1,800,000 a year: that is the first thing to know about this part. It is the hard core of a small free-running roller on a toy car's wheel.

The core turns on a fixed steel pin, 2 mm thick. Two plastic lugs stand 41.2 mm apart along the pin and limit the core endways. Only the core may touch them.

A soft TPE tread covers the middle 36.4 mm and must not creep round or along. Outside, the tread measures 17 mm at its middle and 12.8 mm at its ends, and it needs at least 1.5 mm of thickness everywhere.

One roller may carry the wheel's whole load: 5 N driving, 20 N when a child leans on the car. It turns slowly, without regular oiling, in household dust.

The tread has to stay on without glue or a sleeve, so I mould the core in PP and the TPE over it; suitable TPE grades bond to PP. PP also slides on steel without oil at the driving load: 5 N over 2 × 40.6 mm is 0.06 MPa.

The core is a plain cylinder, 9 mm across, which leaves 1.9 mm of tread at the ends. It is 40.6 mm long, so it stands 2.1 mm out of the tread at each end and has 0.3 mm to each lug. The soft tread therefore never rubs there. The end edges are rounded by 1 mm.

The bore is 2.25 mm. The 0.25 mm of play lets the roller spin freely with some dust inside. Two core pins, one from each end, form it, since a single 40 mm pin this thin would bend. Small lead-ins help the steel pin enter.

The model, in CadQuery:

```python
"""Roller core."""

import cadquery as cq

LEAD_IN = 0.3
CORE_L = 40.6
CORE_D = 9
CORE_BORE = 2.25

core = (
    cq.Workplane("XY", origin=(0, 0, -CORE_L / 2))
    .circle(CORE_D / 2)
    .circle(CORE_BORE / 2)
    .extrude(CORE_L)
    .edges(cq.selectors.RadiusNthSelector(0))
    .chamfer(LEAD_IN)
    .edges(cq.selectors.RadiusNthSelector(-1))
    .fillet(1)
)

result = core
```
